This hub joins a track's sprocket to its drive shaft. All positions run outward along the shaft from the hull's wall.

- Shaft: 50 mm, ending at 172. A 14 × 9 × 56 round-ended key, seated 5.5 deep, is centred at 138.
- The outer bearing's inner ring ends at 100. The hub must press on it, pushed by a 70 mm end plate and a bolt in the shaft. The plate and the bolt's head lie on flange sealant.
- A 65 mm shaft seal sits from 102 to 110, in a housing that ends at 112 and is bored 80.
- Sprocket: 20 mm plate with its inner face at 135, bored 80, with six 11 mm holes on a 105 mm circle. It wears and must be replaceable with the hub in place.
- Torque: 341 N m rated, 680 peak, both ways.
- Mud, grit and water outside the seal.

Yearly need: 120.

The hub does three jobs along one axis: it runs in a seal, carries the sprocket and clamps the bearings. I turn it from C45 hollow bar.

It runs from 100 to 174, 2 mm past the shaft's end, so the end plate bears on the hub and not on the shaft. The first 14 mm are a 65 mm land for the seal's lips. Grit would soon groove plain C45 there, so the land is induction-hardened to at least 55 HRC, 1 mm deep, before the keyway is broached, and then ground. A 130 mm flange, 12 thick, backs the sprocket at 135. Its six M10 threads take screws from outside, so a worn sprocket comes off alone. At peak each carries 680 / (6 × 0.0525) = 2.2 kN. A 79.7 mm spigot centres the plate.

At peak the key carries 680 / 0.025 = 27 kN on 42 mm of straight flank, 3.5 high: 185 MPa, which C45 stands. The keyway is broached right through and leaves 2.9 mm of wall at its corners under the seal's land. Left open, it would lead water past the seal to the bearing; the sealant under the end plate and the bolt's head closes it, and must be renewed whenever the plate comes off. The bore is ground to 50.03.

CAD program (OpenSCAD, mm):

```openscad
// Sprocket hub.

$fn = 192;
eps = 0.01;

HULL_HALF = 460;
TRACK_X = 605;
SPROCKET_PLATE = 20;
SHAFT_D = 50;
SHAFT_TO = 172;
DRIVE_BEARING = [50, 80, 20];  // 32010
DRIVE_BEARINGS_AT = [-8, 80];
SPROCKET_PCD = 105;
SPROCKET_BORE = 80;
SPROCKET_FLANGE = 12;
DRIVE_KEY = [14, 9, 56, 5.5];

SPROCKET_FROM = TRACK_X - HULL_HALF - SPROCKET_PLATE / 2;
HUB_FROM = DRIVE_BEARINGS_AT[1] + DRIVE_BEARING[2];
HUB_TO = SHAFT_TO + 2;
HUB_BORE = SHAFT_D + 0.03;
HUB_KEYWAY = SHAFT_D / 2 + 3.8;
SEAL_LAND = [65, 14];

bore = HUB_BORE;
pilot = SPROCKET_BORE - 0.3;
land = SEAL_LAND[0];
length = SEAL_LAND[1];

function toward(a, b, distance) = a + (b - a) / norm(b - a) * distance;

// Half the section of a turned piece, to revolve about z. Points: [diameter, z] or [diameter, z, chamfer].
module section(points) {
    n = len(points);
    plain = [for (p = points) [p[0] / 2, p[1]]];
    polygon([
        for (i = [0 : n - 1])
            each len(points[i]) > 2
                ? [for (j = [i + n - 1, i + 1]) toward(plain[i], plain[j % n], points[i][2])]
                : [plain[i]]
    ]);
}

// Places its children evenly on a circle.
module circle_of(diameter, count, start = 0) {
    for (i = [0 : count - 1])
        rotate([0, 0, start + i * 360 / count])
            translate([diameter / 2, 0, 0])
                children();
}

module hub() {
    difference() {
        rotate_extrude()
            section([
                [bore, HUB_FROM, 1],
                [land, HUB_FROM, 1],
                [land, HUB_FROM + length],
                [76, HUB_FROM + length, 1],
                [76, SPROCKET_FROM - SPROCKET_FLANGE],
                [130, SPROCKET_FROM - SPROCKET_FLANGE, 1],
                [130, SPROCKET_FROM, 1],
                [pilot, SPROCKET_FROM],
                [pilot, HUB_TO, 1],
                [bore, HUB_TO, 1]
            ]);

        // Keyway
        translate([0, -DRIVE_KEY[0] / 2, HUB_FROM - eps])
            cube([HUB_KEYWAY, DRIVE_KEY[0], HUB_TO - HUB_FROM + 2 * eps]);

        // M10
        translate([0, 0, SPROCKET_FROM - SPROCKET_FLANGE - eps])
            circle_of(SPROCKET_PCD, 6, 30)
                cylinder(d = 10, h = SPROCKET_FLANGE + 2 * eps);
    }
}

hub();
```
